- Needed: 800 a year, four to a machine pedestal.
- The pedestal's steel foot plate lies 10 mm above the lower edge of the sheet skins round it. This part fills that height, so that a swivel castor mounts level with the skins' edge.
- Datum: the castor's swivel axis.
- Below: the castor's plate, 60 × 60 mm, with four holes for M6 screws in a 48 mm square.
- Above: the foot plate, with M6 threads in the same square. This part is welded to it before the castors are fitted.
- Nearest skin: 36.5 mm from the axis, on one side.
- Load: 760 N when two castors carry a 155 kg station.
- Indoor shop floor; coated after welding.

The height is given, so a piece of 10 mm S235 plate does the job without machining its faces. It welds readily to the foot plate.

At 64 mm square it supports the whole 60 mm castor plate and leaves 4.5 mm to the nearest skin. The corners are rounded 4 mm.

The screws only pass through, because their threads are in the plate above. The holes are 9 mm, which leaves an M6 screw 1.5 mm of play all round. The pad can therefore be welded on slightly out of place and the screws still find their threads. Over this area 760 N is a pressure of about 0.2 MPa, so strength decides nothing. Laser cutting gives the outline, the holes are drilled, and tumbling takes off the burrs.

CAD program (FreeCAD, mm):

```python
"""Castor pad. Brings a castor down to the skins' edge."""

import FreeCAD as App
import Part
from FreeCAD import Vector

CLEAR = {3: 3.4, 4: 4.5, 5: 5.5, 6: 6.6, 8: 9, 10: 11}  # ISO 273 clearance holes
NUT_ROOM = 10  # the skins reach below the foot plates and cover the lock nuts
CASTOR_HOLES = 48
CASTOR_PAD = 64


def corners(width, height):
    return [(a * width / 2, b * height / 2) for a in (-1, 1) for b in (-1, 1)]


half = CASTOR_PAD / 2
pad = Part.makeBox(CASTOR_PAD, CASTOR_PAD, NUT_ROOM, Vector(-half, -half, 0))
upright = [e for e in pad.Edges if abs(e.CenterOfMass.z - NUT_ROOM / 2) < 0.001]
pad = pad.makeFillet(4, upright)

holes = [Part.makeCylinder(CLEAR[8] / 2, NUT_ROOM, Vector(x, y, 0)) for x, y in corners(CASTOR_HOLES, CASTOR_HOLES)]
pad = pad.cut(holes)

result = pad
Part.show(result)
```
